- Holds a swinging cutter blade under a robotic mower's disc, and is the pivot on which it swings.
- Datum: the flat lower face of a brass nut fixed in the disc. The nut is 8 mm long, with an M4 thread that begins 1.6 mm in, behind a 4.2 mm counterbore.
- The blade is 0.6 mm thick with a 6.4 mm hole. It must stay free when the screw is tight.
- Load: 18 N outward from the blade at 2,970 rpm, with blows from stones.
- The disc may run 21 mm above the ground.
- The owner changes blades from below, with a common hand tool.
- 90,000 a year.

Tightening must clamp the screw and never the blade, so the screw has a shoulder that seats on the nut. The shoulder is 6 mm across and 1.3 mm high, which leaves the blade 0.7 mm of end play and 0.4 mm in its hole.

The head is 9.6 mm wide and covers the blade's hole by 1.6 mm all round. It is only 2.5 mm high, with a sloped edge, to stay off the ground and slide over stones. A 3 mm hexagon socket, 2 mm deep, takes a common key.

The M4 end is 7 mm long and engages the nut over 5.4 mm. The first millimetre under the shoulder has no thread; it lies in the counterbore, so the shoulder seats fully.

I head it from 23MnB4 wire and roll the thread, so the steel's grain follows the step under the shoulder, where blows bend it. Hardening and tempering then make it tough. Zinc plating keeps off rust, and a nylon locking patch on the thread keeps the screw from shaking loose and letting a blade fly. The patch wears with each change of blades, so a screw that turns in freely by hand must be replaced.

In a sharp corner under the shoulder, blows could start a crack, so the step has a 0.2 mm radius. On a plain first millimetre 4 mm across, that radius would end at 4.4 mm and foul the 4.2 mm counterbore. This neck is therefore 3.5 mm across, about the size of the blank for rolling. The radius ends at 3.9 mm and clears the counterbore by 0.15 mm all round.

The part in CadQuery (millimetres):

```python
"""Blade screw, drawn head up: z = 0 is the nut's lower face, and +z points to the ground."""

import math
import cadquery as cq

BLADE_SCREW = [(0, -7), (2, -7), (2, -1), (1.75, -1), (1.75, 0), (3, 0), (3, 1.3), (4.8, 1.3), (4.8, 2.8), (3.8, 3.8), (0, 3.8)]
BLADE_NECK_RADIUS = 0.2  # the neck's radius clears the nut's counterbore
BLADE_SOCKET = (3, 1.8)

screw = (
    cq.Workplane("XZ")
    .polyline(BLADE_SCREW)
    .close()
    .revolve(360, (0, 0, 0), (0, 1, 0))
    .edges(cq.selectors.BoxSelector((-2, -2, -0.1), (2, 2, 0.1), boundingbox=True))
    .fillet(BLADE_NECK_RADIUS)
)

socket = (
    cq.Workplane("XY")
    .workplane(offset=BLADE_SOCKET[1])
    .polygon(6, 2 * BLADE_SOCKET[0] / math.sqrt(3))
    .extrude(4 - BLADE_SOCKET[1])
)

result = screw.cut(socket)
```
